Behind each of a rover's four wheel motors sit a brake and an encoder, which this piece must keep dry and free of dust. Measured from the motor's 120 mm shoulder, a neck of 115.3 mm diameter runs back 16 mm; it has a groove for a 112 x 2 mm O-ring at 12 mm, and two opposite radial M4 threads at 5 mm. The brake, 103 mm across, ends at 58.8 mm and the encoder at 74.8 mm. Two brake-release screws lie opposite each other on a 72 mm circle, 45° clockwise from the M4 threads as seen from behind, and a key has to reach them for towing with the cover in place. Suspension and chassis leave a space 125 mm across and 90 mm long at every steering angle and wheel height, and 106 mm long with the wheels straight at ride height, as far as a chassis rail. With a straight wheel 50 mm higher, the motor lies above that rail and 190 mm is free, as far as the steering column. The cover comes off for service in the field. Twelve a year.

A cup turned from aluminium bar needs no seam or weld, and twelve a year wouldn't pay for a drawing tool. It is black anodised against weather.

The outside follows the motor at 120 mm. The bore is 115.4 mm, which squeezes the 2 mm O-ring to 1.7 mm and leaves a wall of 2.3 mm. The mouth opens to 116.8 mm so that the ring is led in and not cut. At 81 mm long with a 3 mm end, the cup clears the encoder by 3.2 mm.

The two M4 screws pass the wall 5 mm from the mouth, on the outer side of the O-ring, so their holes can't leak into the brake. Two notches there, 10 mm wide and 3 mm deep, let a screwdriver prise the cover off against the ring's grip. As the cover goes on, though, these holes and notches pass over the ring. It stands 116 mm across, so in a bore of 115.4 mm it would swell 0.3 mm into them and could be cut by their edges. The mouth therefore keeps its 116.8 mm for a depth of 3.5 mm, with a wall of 1.6 mm, and the notches pass the ring with 0.4 mm to spare. The screw holes reach into the narrower bore, so they are bevelled there 1 mm deep, which is further than the ring swells. The bevels' rims are smoothed with emery cloth before anodising.

The cover can't be drawn off at ride height: it must travel 75 mm to pass the encoder, and only 25 mm is free behind it with the wheels straight. With the wheel 50 mm higher it passes over the chassis rail, and 190 - 81 = 109 mm is free. For service, the wheels are set straight, the chassis is propped on stands, the motor's two cables are unplugged and the damper's lower bolt is taken out. The wheel is then jacked up until the cover stands 40 mm above the rail.

In the end face, two 12 mm holes lie over the release screws. Blind rubber plugs close them.

The model, in CadQuery:

```python
"""Brake cover. Goes on over a greased O-ring, and is prised off at its two notches. z = 0 is the motor's shoulder; the cover runs back from it towards -z."""

import cadquery as cq

CLEAR = {3: 3.4, 4: 4.5, 5: 5.5, 6: 6.6, 8: 9, 10: 11, 12: 13, 16: 17}
MOTOR_D = 120
MOTOR_NECK = (115.4, 16)
COVER_L = 81
COVER_END = 3
COVER_SCREW = 5
PRY_NOTCH = (10, 3)
MOUTH_DEEP = PRY_NOTCH[1] + 0.5  # the bore narrows behind the notches, so that they clear the O-ring
HOLE_BEVEL = 1  # at the screw holes' inner ends, which pass over the O-ring; rims smoothed with emery cloth
RELEASE_PCD, RELEASE_HOLE = 72, 12  # two screws draw the brake off for towing; a key reaches them through the cover


def lathe(outside, inside):
    """Round piece from its (diameter, z) corners, both lists from the bottom up."""
    corners = [(d / 2, z) for d, z in [*outside, *inside[::-1]]]
    return cq.Workplane("XZ").polyline(corners).close().revolve(360, (0, 0, 0), (0, 1, 0))


COVER_OUTSIDE = [(MOTOR_D - 4, -COVER_L), (MOTOR_D, 2 - COVER_L), (MOTOR_D, 0)]
COVER_INSIDE = [(0, COVER_END - COVER_L), (MOTOR_NECK[0], COVER_END - COVER_L), (MOTOR_NECK[0], -MOUTH_DEEP - 2), (MOTOR_NECK[0] + 1.4, -MOUTH_DEEP), (MOTOR_NECK[0] + 1.4, 0)]

screw_holes = cq.Workplane("YZ", origin=(0, 0, -COVER_SCREW)).circle(CLEAR[4] / 2).extrude(MOTOR_D, both=True)

bevel_r = CLEAR[4] / 2 + 2 * HOLE_BEVEL  # the cone starts inside the bore, whose wall is curved
bevel = (
    cq.Workplane("XZ", origin=(MOTOR_NECK[0] / 2 - HOLE_BEVEL, 0, -COVER_SCREW))
    .polyline([(0, 0), (bevel_r, 0), (0, bevel_r)])
    .close()
    .revolve(360, (0, 0, 0), (1, 0, 0))
)

release_holes = (
    cq.Workplane("XY", origin=(0, 0, -COVER_L))
    .polarArray(RELEASE_PCD / 2, 45, 360, 2)
    .circle(RELEASE_HOLE / 2)
    .extrude(COVER_END)
)

notches = cq.Workplane("XY", origin=(0, 0, -PRY_NOTCH[1])).box(PRY_NOTCH[0], 2 * MOTOR_D, PRY_NOTCH[1], centered=(True, True, False))

cover = (
    lathe([(0, -COVER_L), *COVER_OUTSIDE], COVER_INSIDE)
    .cut(screw_holes)
    .cut(bevel)
    .cut(bevel.mirror("YZ"))
    .cut(release_holes)
    .cut(notches)
)

result = cover
```
